A spring-loaded relief valve in a radiator cap needs a guide that also catches it when the cap is off the neck. Depths are in mm below the support plate to which the guide is clamped.

- A 4.1 rivet tail clamps it, flared to 6.2 underneath. The support plate is dished: its flat seat is 6.7 across, and outside that it rises clear of the guide.
- The valve's hub slides on it: a 14.9 hole in the hub's top, an 18.2 bore below. At rest the underside of that top hangs at 9.8, loaded with 73 N.
- The valve's flat crown, 18 across, rests at 13.4 and must stop after rising 3.
- A stem with a 7 mm cup stands inside, its tip at 7.1 at rest, and rises with the valve.
- Returning coolant must get inside through at least 12.6 mm², above the hub, whose top reaches 6.3 at full lift.
- A palm on the cap can send 156 N up from the crown.
- Glycol coolant, up to 130 °C. Quantity: 1,000,000 a year.

Guide, catch and stop fit in one deep-drawn cup of 0.61 mm stainless 304, open at the bottom.

The straight wall is 14 mm across and runs in the hub's 14.9 mm hole. An outward flange of 17.5 mm runs in the 18.2 mm bore and overlaps the hub's top by 1.3 mm all round, which holds the valve against 73 N. The cup is 10.41 mm tall, so the flange's top lies at 9.8 mm and its underside stops the crown after 3 mm.

Inside, 12.8 mm leaves ample room for the 7 mm cup. Two 3 mm vents give 14.1 mm². Their lower edges are 6.0 mm down, just above the hub at full lift.

Under 156 N the wall, at the vents, carries only 156 / ((π × 13.4 - 2 × 3) × 0.61) = 7 MPa. The roof bends between the wall and the edge of the 6.7 mm seat above it, and is the place to test. Corners of 0.65 mm are restruck after drawing.

The model, in CadQuery:

```python
"""Bell. Z points up from the flange's underside, which lies 10.41 mm below the support plate."""

import cadquery as cq

REACH = 15.3  # lug face to the lower seal's face
SHELL_T = 0.91
LUG_DEPTH = 9.7
RECESS_DEPTH = 2
END_PLAY = 0.15  # above and below the shell's floor, so that it turns freely
RIVET_D = 4.1
DISC_T = 0.2
SUPPORT_T = 0.76
GLAND_DEPTH = 1.2
BELL_T, BELL_D, BELL_R, FLANGE_D = 0.61, 14, 0.65, 17.5
VENT_D, VENT_DROP = 3, 4.5  # lets returning coolant into the bell
VALVE_TRAVEL = 3  # locking takes up to 1.4, the rest is lift
RETAINER_T = 0.46
BOSS_H = 3.3
CROWN_H = 2.5
SEAL_T = 2.5
TOP_Z = BOSS_H - SEAL_T + REACH + LUG_DEPTH - SHELL_T
WASHER_Z = TOP_Z - RECESS_DEPTH - SHELL_T - END_PLAY
DISC_Z = WASHER_Z - DISC_T
SUPPORT_Z = DISC_Z - SUPPORT_T
PLATE_Z = BOSS_H + RETAINER_T
CROWN_Z = PLATE_Z + CROWN_H
BELL_Z = CROWN_Z + VALVE_TRAVEL
BELL_H = SUPPORT_Z - GLAND_DEPTH - BELL_Z

r, top = BELL_D / 2 - BELL_T, BELL_H - BELL_T
outer_r = BELL_R + BELL_T

vent = (
    cq.Workplane("XZ")
    .center(0, BELL_H - VENT_DROP)
    .circle(VENT_D / 2)
    .extrude(BELL_D, both=True)
)

bell = (
    cq.Workplane("XZ")
    # underside, from the axis outward
    .moveTo(RIVET_D / 2, top)
    .lineTo(r - BELL_R, top)
    .tangentArcPoint((r, top - BELL_R), relative=False)
    .lineTo(r, outer_r)
    .tangentArcPoint((r + outer_r, 0), relative=False)
    .lineTo(FLANGE_D / 2, 0)
    # upper side, back to the axis
    .lineTo(FLANGE_D / 2, BELL_T)
    .lineTo(r + outer_r, BELL_T)
    .tangentArcPoint((BELL_D / 2, outer_r), relative=False)
    .lineTo(BELL_D / 2, top - BELL_R)
    .tangentArcPoint((r - BELL_R, BELL_H), relative=False)
    .lineTo(RIVET_D / 2, BELL_H)
    .close()
    .revolve(360, (0, 0), (0, 1))
    .cut(vent)
)

result = bell
```
